- Joins the front wall of a robot's carrying box to the box floor along the bottom inside corner.
- Datum: middle of that corner, where the wall's rear face meets the floor's top face.
- Wall: 12 mm plywood. Floor: 9 mm plywood.
- Corner posts stand at both ends, with their inner faces 582 mm apart.
- Bolt washers on the wall begin 31 mm above the floor, 167 mm to each side.
- Battery leads cross the box 30 mm behind the wall.
- Load: up to 220 N downward from an opponent in the box, passed from floor to wall, with knocks.
- One robot, one piece. The wall or floor may need replacing between bouts.

A straight stick in a corner needs nothing more than planed pine, sawn to 582 mm to fit between the posts. It takes screws from two directions and costs next to nothing.

The section is 18 mm deep and 28 mm high. The height stays 3 mm below the bolt washers, and the depth stays clear of the leads.

Four 2.8 mm pilot holes in the front, 82 and 246 mm either side of the middle, take 4 × 25 screws through the wall; the holes go 14 mm in. Three 3 mm holes from below, at the middle and 200 mm either side, go 24 mm in for 4.2 × 32 screws through the floor. Neither set breaks through. With 220 N shared by three floor screws, each carries about 73 N. Wall and floor can be unscrewed separately.

The model, in CadQuery:

```python
"""Front batten, drawn about its own middle, which lies 9 mm behind the wall and 14 mm above the floor; y runs to the rear and z up."""

import cadquery as cq

PILOT = {2.9: 2.0, 3.5: 2.5, 4: 2.8, 4.2: 3.0, 4.8: 3.4}
PLY_T = 12
BOX_HALF = 340
WALL_T = 3
RAIL_W = 18
RAIL_H = 28
BOX_POST = 28
FLOOR_T = 9
RAIL_OUT = BOX_HALF - WALL_T
RAIL_IN = RAIL_OUT - RAIL_W

FRONT_BATTEN_SCREWS = [(x, 0) for x in (-246, -82, 82, 246)]
BOX_FLOOR_SCREWS = [(x, 0) for x in (-200, 0, 200)]


def pilot(body, face, places, d, depth):
    """Pilot holes for screws that cut their own thread."""
    return body.faces(face).workplane(origin=(0, 0, 0)).pushPoints(places).hole(PILOT[d], depth)


batten = cq.Workplane("XY").box(2 * (RAIL_IN - BOX_POST), RAIL_W, RAIL_H)
# The screws pass the wall or the floor first, and each pilot runs 1 mm past the tip
batten = pilot(batten, "<Y", FRONT_BATTEN_SCREWS, 4, 25 + 1 - PLY_T)
batten = pilot(batten, "<Z", BOX_FLOOR_SCREWS, 4.2, 32 + 1 - FLOOR_T)

result = batten
```
